- Tells three inductive switches where a lift nut stands in a pallet shuttle, and keeps a track roller on its pin.
- Distances run outward from the face of the roller's inner ring (15 mm bore). The pin ends 0.5 short of that face and has an M6 thread in its end.
- Switches: M12, sensing faces at 9.5, rated range 4 mm. The part passes straight in front of them at 50 mm/s.
- Nothing may touch a switch, even with about 1 mm of side movement.
- One for each shuttle: 200 a year.

The roller needs an end washer anyway, so I make that washer thick enough to be the switch target. It saves a bracket that could bend or come loose.

The sensing faces stand 9.5 mm from the roller. At 8 mm thick, the flag passes them at 1.5 mm. That is well inside the 4 mm range and still clear after 1 mm of side movement.

It is turned from C45 bar, because an inductive switch sees plain steel best. The diameter is 24 mm: enough to hold the inner ring, and twice the width of the switch, so the signal is definite.

The M6 screw is countersunk. A raised head would use up the gap. Because the pin ends 0.5 mm short, the screw clamps the ring and not the pin.

CAD program (FreeCAD, mm):

```python
"""Station flag. A thicker washer on one roller pin, which the station switches see."""

import FreeCAD as App
import Part
from FreeCAD import Vector

LEAD_IN = 0.5
FLAG_T = 8
CLEARANCE = {3: 3.4, 4: 4.5, 5: 5.5, 6: 6.6, 8: 9, 10: 11}
Z = Vector(0, 0, 1)


def drill(shape, place, d, depth):
    return shape.cut(Part.makeCylinder(d / 2, depth, place - Z * depth))


def countersink(shape, place, size, depth, head=None):
    """For an ISO 10642 head, if no other is given."""
    head = head or 2.24 * size
    shape = drill(shape, place, CLEARANCE[size], depth)
    height = (head - size) / 2
    return shape.cut(Part.makeCone(size / 2, head / 2, height, place - Z * height))


d = 24
thickness = FLAG_T
size = 6

washer = Part.makeCylinder(d / 2, thickness)
rims = [e for e in washer.Edges if isinstance(e.Curve, Part.Circle)]
washer = washer.makeChamfer(LEAD_IN, rims)
washer = countersink(washer, Vector(0, 0, thickness), size, thickness)

result = washer
Part.show(result)
```
